A carriage slides on a round shaft, and a small profile rail keeps it from rolling. Between them is a flat spring leaf, so that the rail can sit 0.5 mm high or low. You have the piece that joins this leaf to the rail's runner.

Datum: centre of the runner's mounting face, x along the rail, y towards the carriage, z up. The face has M3 threads on 16 (x) × 15 (z) mm. The leaf is 9 mm wide and 0.5 thick, lies flat with its underside at z = 4.5, and ends at y = 1. It has one hole for an M3 screw at y = 4.75, driven from above. The carriage's surface is at z = −11.5.

The leaf pushes or pulls along y with up to 135 N, and bends with 17 N up or down. It must stay square to the rail. One per machine, 100 machines a year.

With only one screw through the leaf, friction alone would have to keep it square. A notch does that instead: 9.4 mm wide, open to the top, with its floor at z = 4.5 as the leaf's seat. The leaf has 0.2 mm of play each side.

The body is an aluminium block 24 × 9.5 × 21 mm. Its width and height cover the runner's four screws, which pass through 3.4 mm holes from the carriage side. Between these holes and the notch 1.6 mm of metal remains. The underside is at z = −10.5, 1 mm above the carriage, so the 0.5 mm float never closes the gap.

The 9.5 mm depth gives the leaf 8.5 mm of seat and room for a blind M3 thread, 7 mm deep, at its middle. The notch and the cross holes make it a small milling job, drilled in a jig and then tumbled.

The part in CadQuery (millimetres):

```python
"""Runner shoe. The brief's datum lies at (21, 77, 402.5) here, and the brief's y points toward -y."""

import cadquery as cq

PITCH = {2: 0.4, 3: 0.5, 4: 0.7, 5: 0.8, 6: 1, 8: 1}
CLEAR = {2: 2.4, 3: 3.4, 4: 4.5, 5: 5.5, 6: 6.6}
BEAM_Y = 152
BEAM_D = 60
BEAM_WALL = 3
SWING_AT = (330, 117)
RAIL_Z = 402.5
RAIL_PAD = (5, 11)
RUNNER_X = 21
RUNNER_H = 10
RUNNER_HOLES = (16, 15)
SHOE_SIZE = (24, 9.5, 21)
LEAF_W = 9
LEAF_Z = 407
RAIL_Y = BEAM_Y + BEAM_D - BEAM_WALL - RAIL_PAD[0]
RUNNER_Y = RAIL_Y - RUNNER_H - SWING_AT[1]

SHOE_Y, SHOE_Z = (RUNNER_Y - SHOE_SIZE[1], RUNNER_Y), (RAIL_Z - SHOE_SIZE[2] / 2, RAIL_Z + SHOE_SIZE[2] / 2)
SHOE_MID_Y = sum(SHOE_Y) / 2

leaf_seat = cq.Workplane("XY", origin=(RUNNER_X, SHOE_MID_Y, LEAF_Z))
shoe_front = cq.Workplane("XZ", origin=(RUNNER_X, SHOE_Y[0], RAIL_Z))

notch = leaf_seat.box(LEAF_W + 0.4, SHOE_SIZE[1] + 10, SHOE_Z[1] - LEAF_Z, centered=(True, True, False))

result = (
    cq.Workplane("XY", origin=(RUNNER_X, SHOE_MID_Y, RAIL_Z))
    .box(*SHOE_SIZE)
    .edges("|Z")
    .fillet(0.5)
    .cut(notch)
    # Blind thread, drilled three pitches deeper.
    .copyWorkplane(leaf_seat)
    .pushPoints([(0, 0)])
    .hole(3, 7)
    .copyWorkplane(leaf_seat)
    .pushPoints([(0, 0)])
    .hole(3 - PITCH[3], 7 + 3 * PITCH[3])
    # Runner screws
    .copyWorkplane(shoe_front)
    .rarray(*RUNNER_HOLES, 2, 2)
    .hole(CLEAR[3])
)
```
